- Carries the magnet of an angle sensor on the rear shaft of a small motor.
- Datum: the motor's rear face; mm.
- Shaft: 5 mm, ending 7 mm out, without flat or thread.
- Magnet: a disc 6 mm across and 2.5 mm thick, magnetised across its diameter. It must run true to the shaft.
- Sensor board: its face is 12 mm out, and the magnet's face should come within about 2 mm of it.
- Four spacers hold the board on a 26 mm square.
- Up to 1,500 rpm, no outside load. The holder must not disturb the magnet's field.

Steel would draw the field away from the sensor, so the holder is aluminium, 6061-T6. It is turned from bar with both bores in one chucking, because any offset between shaft and magnet shows up as an angle error.

It starts 1.5 mm from the motor and is 8.5 mm long, so the magnet's face lies 10 mm out, 2 mm from the board. The magnet's seat is 2.5 mm deep and ends 0.5 mm beyond the shaft, so the two never touch. The shaft is held over 5.5 mm of its length.

With no load to carry, adhesive is enough. The bores are 5.05 and 6.1 mm, which leaves a thin film all round. The outside is 9 mm, with 1.45 mm of wall round the magnet and plenty of room inside the spacers.

The model, in FreeCAD:

```python
"""Magnet holder. Bonded on the motor's rear shaft; z = 0 faces the motor."""

import FreeCAD as App
import Part
from FreeCAD import Vector

HOLDER_D = 9
HOLDER_LENGTH = 8.5
MAGNET_T = 2.5
HOLDER_BORE, MAGNET_SEAT = 5.05, 6.1  # room for the adhesive
LEAD_IN = 0.3


def seat(d, depth):
    """A flat-bottomed or through bore with its lead-in, down from z = 0."""
    bore = Part.makeCylinder(d / 2, depth - LEAD_IN, Vector(0, 0, -depth))
    lead_in = Part.makeCone(d / 2, d / 2 + LEAD_IN, LEAD_IN, Vector(0, 0, -LEAD_IN))
    return bore.fuse(lead_in)


holder = Part.makeCylinder(HOLDER_D / 2, HOLDER_LENGTH)
top_edges = [e for e in holder.Edges if e.CenterOfMass.z > HOLDER_LENGTH - 0.01]
holder = holder.makeChamfer(LEAD_IN, top_edges)
holder = holder.cut(Part.makeCylinder(HOLDER_BORE / 2, HOLDER_LENGTH + 2, Vector(0, 0, -1)))
holder = holder.cut(seat(MAGNET_SEAT, MAGNET_T).translated(Vector(0, 0, HOLDER_LENGTH)))

result = holder.removeSplitter()
Part.show(result)
```
